A toy rover's axles would slide sideways in their wooden brackets without a stop at each end. Each axle is a plain 2 mm steel rod (+0/−0.03) with no shoulder or groove, turning at 33 rpm. Measured from the rover's middle, the bracket's outer face is at 21 mm and the wheel begins at 30 mm. The hole in the bracket is 2.2 mm, and the bracket ends 3.5 mm below the axle's centre. Total end play should be about 0.6 mm. The stop is fitted by hand, turns with the axle and rubs on the bracket, pushed by no more than the rover's weight of 0.9 N. Four per rover make 80,000 a year.

A plain ring pressed on the rod does this job, and at 80,000 a year a small mould makes it cheaply. HDPE is soft enough to push on by hand and slides well on wood.

The ring is 5 mm across, so it covers the 2.2 mm hole and stays on the bracket's face. At 3.5 mm long it fits easily before the wheel. Set 0.3 mm off the bracket on each side, a pair gives the 0.6 mm of play.

The bore is 1.93 ± 0.032 mm. The largest bore, 1.962 mm, is still 0.008 mm tight on the thinnest rod, 1.97 mm. Chamfers of 0.3 mm at both ends start it on the rod and leave 2.9 mm of grip. The outside has 1° of draft so that it leaves the mould.

The model, in build123d:

```python
"""Sleeve. z runs outward along the axle from the end that faces the bracket, 21.3 mm from the rover's middle."""

from build123d import *

AXLE_D = 2
PRESS_BORE = AXLE_D - 0.07
BORE_LEAD_IN = 0.3
SLEEVE_D = 5
SLEEVE_L = 3.5
DRAFT = 1


def bore_mouths(part, bore):
    """The edges where a pressed bore leaves a part."""
    return part.edges().filter_by(GeomType.CIRCLE).filter_by(lambda e: abs(e.radius - bore / 2) < 1e-4)


with BuildPart() as sleeve:
    with BuildSketch():
        Circle(SLEEVE_D / 2)
    extrude(amount=SLEEVE_L, taper=DRAFT)
    Hole(PRESS_BORE / 2)
    chamfer(bore_mouths(sleeve, PRESS_BORE), BORE_LEAD_IN)

result = sleeve.part
```
